Site cables enter a wall-mounted transfer switch panel through this part, which closes a 280 x 90 mm opening in the cabinet's floor to IP65 and takes three M50 glands, two M20 glands and the M6 lug of a 16 mm² earth lead. Measured from the opening's centre, x to the right and y toward the wall, it lies inside on a foam gasket 18 mm wide round the opening, squeezed from 4 to 2.5 mm at ten 5.5 mm floor holes (x ±149 and ±50 at y ±54; x ±149 at y 0), which are reached from below; the floor is flat within x ±190 and y ±80. The power cables rise to terminals centred on x -104, 38 and 128, the glands' locknuts measure 60 and 26 mm across flats, and 2,000 are needed a year.

Five glands and a flat gasket ask for no more than a flat plate, laser cut from 1.9 mm galvanised steel. Its 316 x 126 mm cover the gasket's whole band. Ten 6.4 mm holes take closed-end M5 clinch nuts, so the screws go in from below and no thread leaks.

The gland holes are 50.3 and 20.3 mm, 0.3 mm over the threads. Two M50 holes stand almost under their terminals, at x -106 and 32. The third is at 106, because at 128 it would reach x 153, past the opening's edge at 140. From 32 to 106 is 74 mm, and locknuts 69 mm across corners leave 5 mm between them. The M20 holes use the gap at x -37, y ±20.

The earth stud's 6 mm hole, at x 124, y 54, lies over the gasket, which covers the stud's head. Bare zinc gives the lug its contact without masking.

The part in FreeCAD (millimetres):

```python
"""Gland plate."""

import FreeCAD as App
import Part
from FreeCAD import Vector

GLAND_W = 316
GLAND_H = 126
GLAND_T = 1.9
GLAND_R = 6
POWER_GLANDS, CONTROL_GLANDS = [(-106, 0), (32, 0), (106, 0)], [(-37, -20), (-37, 20)]  # M50 and M20
POWER_GLAND_HOLE, CONTROL_GLAND_HOLE = 50.3, 20.3  # gland hole M50 and M20, EN 62444
GLAND_SCREWS = [(x, y) for x in (-149, -50, 50, 149) for y in (-54, 54)] + [(-149, 0), (149, 0)]
GLAND_EARTH = (124, 54)  # the gland plate's stud, whose head the gasket covers
BOND_THREAD = 6
CLINCH_HOLE = 6.4

plate = Part.makeBox(GLAND_W, GLAND_H, GLAND_T, Vector(-GLAND_W / 2, -GLAND_H / 2, 0))
corners = [e for e in plate.Edges if abs(e.Length - GLAND_T) < 1e-6]
plate = plate.makeFillet(GLAND_R, corners)

holes = []
for d, spots in ((POWER_GLAND_HOLE, POWER_GLANDS), (CONTROL_GLAND_HOLE, CONTROL_GLANDS), (CLINCH_HOLE, GLAND_SCREWS), (BOND_THREAD, [GLAND_EARTH])):
    for x, y in spots:
        holes.append(Part.makeCylinder(d / 2, GLAND_T + 2, Vector(x, y, -1)))

result = plate.cut(holes)
Part.show(result)
```
